Cables leave the foot of a machine column through a slot in its steel floor plate and end at three panel sockets. They need a low cover that people can kick without harm. Two are needed each year.

Datum: column axis, x outward, heights from the floor plate's top.

- The column's foot ring has a radius of 235 and stands 40 high; two sensor cables, 4 thick, run out over its top and must get in under the cover at that end.
- The cable slot is 50 wide and ends at x = 425.
- The sockets face outward at x = 440, centred 24 high at y = −52, 0 and 52. The largest is 31 across; one feeds a 400 V motor. A separate steel end plate, welded into the cover's end, carries them.
- The floor plate is at least 280 wide here and has M6 threads at x = 270 and 410, y = ±95, and an M4 earth screw at x = 300, y = −42, under the cover.
- Dry room, mopped floor.

A hat section gives roof, walls and fixing lips from one sheet with four bends, and needs no tooling of its own. I laser-cut it from 2 mm S355, fold it and, once the end plate and an earth stud are welded in, powder-coat it against the mop.

Inside it is 160 mm wide and 46 mm high. That leaves 12.5 mm beside the outermost socket and 6.5 mm above it. The cover runs from x = 240 to 440: it starts 5 mm clear of the foot ring and reaches past the end of the cable slot. The inner end stays open, and its roof is 6 mm higher than the ring, so the 4 mm sensor cables slip in there.

The lips reach out to ±106 mm, with 6.6 mm holes over the threads. Edges are broken 0.3 mm, as hands reach in when cables are laid.

The cover holds a 400 V socket, and the coat leaves its contact with the floor plate to chance: a loose live wire could make the steel live under a wet mop. So an M4 weld stud, 12 mm long, stands inside the wall at y = −80, at x = 300 and 24 high. It is capped while the coat goes on, and holds a 2.5 mm² earth wire to the floor plate with a toothed washer and nut. The end plate is welded in and shares this earth. The wire is 200 mm long, so that it can be screwed down while the cover is still held clear.

The earth screw in the floor plate already holds the motor socket's earth wire, and each earth wire needs a screw of its own. I ask the floor plate's designer for a second M4 thread under the cover, 10 mm deep, at x = 300, y = −65, with the steel round it kept free of paint.

CAD program (CadQuery, mm):

```python
"""Duct cover."""

import cadquery as cq


def both(size):
    return (-size, size)


def grid(xs, ys):
    return [(x, y) for x in xs for y in ys]


CLEAR = {3: 3.4, 4: 4.5, 5: 5.5, 6: 6.6, 8: 9, 10: 11, 12: 13.5, 16: 17.5, 20: 22}
EDGE_BREAK = 0.3  # on cut edges that a hand meets
DUCT_X, DUCT_W, DUCT_H, DUCT_T, DUCT_LIP = (240, 440), 160, 46, 2, 26
DUCT_SCREWS = grid((270, 410), both(95))
EARTH_STUD_AT, EARTH_STUD = (300, 24), (4, 12)  # x and height; thread and length. Welded inside a wall, kept free of coat

y = DUCT_W / 2
wall = y + DUCT_T
top = DUCT_H + DUCT_T
hat = [
    (-y - DUCT_LIP, 0),
    (-y, 0),
    (-y, DUCT_H),
    (y, DUCT_H),
    (y, 0),
    (y + DUCT_LIP, 0),
    (y + DUCT_LIP, DUCT_T),
    (wall, DUCT_T),
    (wall, top),
    (-wall, top),
    (-wall, DUCT_T),
    (-y - DUCT_LIP, DUCT_T),
]
cover = (
    cq.Workplane("YZ", origin=(DUCT_X[0], 0, 0))
    .polyline(hat)
    .close()
    .extrude(DUCT_X[1] - DUCT_X[0])
)

# Inside, then outside of the bends
cover = (
    cover.edges("|X")
    .edges(cq.selectors.BoxSelector((DUCT_X[0], -wall - 1, 1), (DUCT_X[1], wall + 1, top - 1)))
    .fillet(DUCT_T)
)
cover = (
    cover.edges("|X and (<Z or >Z)")
    .filter(lambda e: abs(e.Center().y) < wall + 1)
    .fillet(2 * DUCT_T)
)

# Cut edges on both faces of the sheet
cover = (
    cover.faces("<X or >X or <Y or >Y")
    .edges()
    .filter(lambda e: abs(e.Length() - DUCT_T) > 0.001)
    .chamfer(EDGE_BREAK)
)

cover = cover.cut(
    cq.Workplane("XY").pushPoints(DUCT_SCREWS).circle(CLEAR[6] / 2).extrude(DUCT_T)
)

(stud_x, stud_z), (stud_d, stud_l) = EARTH_STUD_AT, EARTH_STUD
cover = cover.union(
    cq.Workplane("XZ", origin=(stud_x, -y, stud_z)).circle(stud_d / 2).extrude(-stud_l)
)

result = cover
```
